At the conveyor's upper end, sacks must slide off and over the edge of a hopper. You have the sliding surface; its carrier is fixed.

Datum: the surface's upper edge. It lies 95 behind the drum's axis and 15 above it. Cleats on the belt sweep a radius of 88 round that axis.

- Slope: 28.5° down to the rear, set by the carrier.
- Carrier: a steel bar 30 square and 740 long, across and underneath, from 18 to 48 down the slope. At each end of it stands a steel ear 10 thick, so the carrier is 760 wide over all. Bar and ears are weldable.
- Conveyor's side plates: 760 apart inside, with the ears screwed to their inner faces. They reach 145 behind the drum's axis, so the first 57 of the slope lies between them.
- Nothing supports the surface further down.
- It must carry the sack at least 550 rearwards, measured level.

Sacks are jute, 68 kg, 1.0 m long and 0.75 wide. Take 700 N downward at the lower end. Six a year.

The surface is a cantilever, so bending sets its thickness. It is a flat plate, 758 wide, 2 less than the carrier, and 740 long; on the slope that carries the sack 740 × cos 28.5° = 650 rearwards.

Square to the plate, the load is 700 × 0.88 = 615 N, and it acts 692 from the bar's edge. With 6 mm plate the section modulus is 758 × 6² / 6 = 4,548 mm³ and the stress 94 MPa; the plate's own weight adds about 16. Under the load the end gives by some 24 mm. At 4 mm the load alone would bring 211 MPa and a sag of about 80, enough to change the slope.

S355 leaves a good margin at the weld along the bar. The plate is cut by laser, with corners rounded to 8, and has no folds. The price is that it has no side walls: a 750 sack on 758 must arrive straight.

The width is set by the conveyor's side plates, which are 760 apart. A plate as wide as the carrier has no play there: cut a little wide, it jams or holds the ears off them. 758 leaves 1 at each side and raises the stress by only 0.3%.

CAD program (CadQuery, mm):

```python
"""Chute."""

import cadquery as cq

CONVEYOR_X = 390
SIDE_T = 10
CHUTE_L = 740
CHUTE_T = 6
CHUTE_PLAY = 1  # at each side, between the conveyor's side plates

INSIDE_X = CONVEYOR_X - SIDE_T

result = (
    cq.Workplane("XY")
    .box(2 * (INSIDE_X - CHUTE_PLAY), CHUTE_L, CHUTE_T, centered=(True, False, False))
    .translate((0, 0, -CHUTE_T))
    .edges("|Z")
    .fillet(8)
)
```
